Until a radiator valve gets its thermostatic head, a fitter shuts it by hand with this part, which also covers the neck. Heights are from the neck's top face.
- Runs on the neck's M30 × 1.5 outside thread, which reaches from 0 down to −6 mm.
- Pushes a steel stem with a 3.45 mm flat tip: at 14 mm when open, 11.5 mm as the valve disc touches, 10.9 mm when tight.
- Push when tight: 130 N, held for weeks. At least 0.8 mm of further travel is wanted to make up for wear or creep.
- Must clear fixed parts on the same axis: 22 mm across up to 3.5 mm, 13 mm up to 6.5 mm, 11 mm up to 8.9 mm.
- The rim may come down to −9 mm.
- Turned with bare or gloved fingers on a building site.
- 100,000 a year, for a temporary job, so cost matters most.

A temporary part in this number is best moulded in one shot, so I choose polypropylene. It is soft enough to strip the thread off the core without unscrewing. The ridge stands 0.73 mm deep a side, and both sides together are 4.8% of the 30.35 mm bore.

The stem tip is the hard point: 130 N on 9.3 mm² is 14 MPa, and polypropylene creeps under that. I make the roof 3.5 mm thick there, against 2.5 mm at the shoulder. The hollow inside leaves 1.5 mm of travel after the disc touches, 0.9 mm of it past tight, so the fitter can retighten.

Fourteen rounded ribs run up the skirt and over the shoulder for grip. They follow the pull of the mould, and the skirt has 1° of draft. Between the ribs the wall is only about 1.1 mm, so a 33.8 mm band stiffens the rim. The top is a cone that follows the hollow below it.

The model, in FreeCAD:

```python
"""Cap, top up, with its rim at z = 0. As placed on the valve, the rim is 6.3 mm below the neck's top face."""

import FreeCAD as App
import Part
from FreeCAD import Vector
from math import cos, radians, sin, tan

HEAD = (30, 1.5, 28.5)  # M30 x 1.5 for a thermostatic head
COLLAR_Z = 17.5  # lower end of the neck's thread; like CAP_Z, the rim's place, it is a height above the valve's pipe axis
CAP_Z, CAP_H, CAP_DRAFT = 17.2, 21.8, 1
BAND_D, BAND_H, SKIRT_D, SHOULDER_H, SHOULDER_R = 33.8, 4, 32.4, 14.3, 2
CONE_BASE_D, CONE_TOP_D, CONE_TOP_R = 19.4, 7.4, 2
RIBS, RIB_D, RIB_OUT, RIB_UP = 14, 2, 0.6, 0.3
CAP_ROOF, CAP_SHOULDER, CAP_HOLLOW, CAP_FILLET = 3.5, 2.5, (17.6, 9.6), 0.5
CAP_BORE, CAP_CREST_D, CAP_TURNS, CAP_PLAY = 30.35, 28.9, 5, 0.2  # its moulded thread is low enough to strip off the core
HEAD_ROOT_D, HEAD_ROOT, METRIC = 28.11, 0.25, 60  # form of the M30 x 1.5 thread, 6g
HEAD_START = COLLAR_Z - 1
CAP_LEAN = tan(radians(CAP_DRAFT))
CAP_WALL, CAP_CREST = ([(d / 2 - z * CAP_LEAN, z) for z in (0, (CAP_TURNS + 1.5) * HEAD[1])] for d in (CAP_BORE, CAP_CREST_D))
CAP_INSIDE = [*CAP_WALL, (CAP_CREST_D / 2, SHOULDER_H - CAP_SHOULDER),
              (CAP_HOLLOW[0] / 2, SHOULDER_H - CAP_SHOULDER), (CAP_HOLLOW[1] / 2, CAP_H - CAP_ROOF)]
ORIGIN, AXIS = Vector(0, 0, 0), Vector(0, 0, 1)


def section(points):
    """The outline closed along its axis, ready to revolve."""
    ends = [(0, z) for r, z in (points[-1], points[0]) if r]
    return Part.Face(Part.makePolygon([Vector(r, 0, z) for r, z in [*points, *ends, points[0]]]))


def make_thread_turn(z, pitch, root, flat, deep, flanks):
    """One turn of a thread from z upward: a trapezoid that stands on the radius root and widens outward."""
    helix = Part.makeHelix(pitch, pitch, root)
    helix.translate(Vector(0, 0, z))
    wide = flat + 2 * deep * tan(radians(flanks / 2))
    corners = [(root, z - flat / 2), (root + deep, z - wide / 2), (root + deep, z + wide / 2), (root, z + flat / 2)]
    profile = Part.makePolygon([Vector(x, 0, h) for x, h in [*corners, corners[0]]])
    return Part.Wire(helix).makePipeShell([profile], True, True)


def make_cap_outside():
    rib_r, rib_z = SKIRT_D / 2 + RIB_OUT - RIB_D / 2, SHOULDER_H + RIB_UP - RIB_D / 2
    foot_r, corner_r = rib_r + (BAND_H - 1) * CAP_LEAN, rib_r - (rib_z - BAND_H) * CAP_LEAN
    bend_r = SHOULDER_R - 0.4
    bend = bend_r * tan(radians(45 - CAP_DRAFT / 2))  # from the corner to the ends of its arc
    drop = (rib_z - 1) * bend / ((rib_z - 1) ** 2 + (foot_r - corner_r) ** 2) ** 0.5
    middle = radians(45 + CAP_DRAFT / 2)
    foot = Vector(foot_r, 0, 1)
    arc_start = Vector(corner_r + drop * CAP_LEAN, 0, rib_z - drop)
    arc_middle = Vector(corner_r - bend + bend_r * cos(middle), 0, rib_z - bend_r + bend_r * sin(middle))
    arc_end = Vector(corner_r - bend, 0, rib_z)
    path = Part.Wire([
        Part.LineSegment(foot, arc_start).toShape(),
        Part.Arc(arc_start, arc_middle, arc_end).toShape(),
        Part.LineSegment(arc_end, Vector(CONE_BASE_D / 2 - 1, 0, rib_z)).toShape(),
    ])
    # half a disc is enough, as the inner half of a rib lies within the wall
    round_side = Part.makeCircle(RIB_D / 2, foot, Vector(-CAP_LEAN, 0, 1), -90, 90)
    flat_side = Part.makeLine(foot + Vector(0, RIB_D / 2, 0), foot - Vector(0, RIB_D / 2, 0))
    rib = path.makePipeShell([Part.Wire([round_side, flat_side])], True, False)

    shoulder_r = SKIRT_D / 2 - (SHOULDER_H - BAND_H) * CAP_LEAN
    cap = section(
        [(0, 0), (BAND_D / 2, 0), (BAND_D / 2 - BAND_H / 3 * CAP_LEAN, BAND_H / 3), (BAND_D / 2 - 0.25, BAND_H), (SKIRT_D / 2, BAND_H),
         (shoulder_r, SHOULDER_H), (CONE_BASE_D / 2, SHOULDER_H), (CONE_TOP_D / 2, CAP_H), (0, CAP_H)]
    ).revolve(ORIGIN, AXIS, 360)
    for radius, fillet in ((shoulder_r, SHOULDER_R), (CONE_BASE_D / 2, CAP_FILLET), (CONE_TOP_D / 2, CONE_TOP_R)):
        edges = [e for e in cap.Edges if isinstance(e.Curve, Part.Circle) and abs(e.Curve.Radius - radius) < 0.001]
        cap = cap.makeFillet(fillet, edges)
    cap = cap.fuse([rib.rotated(ORIGIN, AXIS, k * 360 / RIBS) for k in range(RIBS)])
    return cap.rotated(ORIGIN, AXIS, -90)


def make_cap_core():
    core = section(CAP_INSIDE).revolve(ORIGIN, AXIS, 360)
    edges = [e for e in core.Edges
             if isinstance(e.Curve, Part.Circle) and e.Curve.Center.z > SHOULDER_H - CAP_SHOULDER - 0.01]
    core = core.makeFillet(CAP_FILLET, edges)
    for k in range(1, CAP_TURNS + 1):
        core = core.cut(make_thread_turn(HEAD_START - CAP_Z + k * HEAD[1], HEAD[1], HEAD_ROOT_D / 2, HEAD_ROOT - CAP_PLAY, 1.2, METRIC))
    return core.fuse(section(CAP_CREST).revolve(ORIGIN, AXIS, 360))


result = make_cap_outside().cut(make_cap_core())
Part.show(result)
```
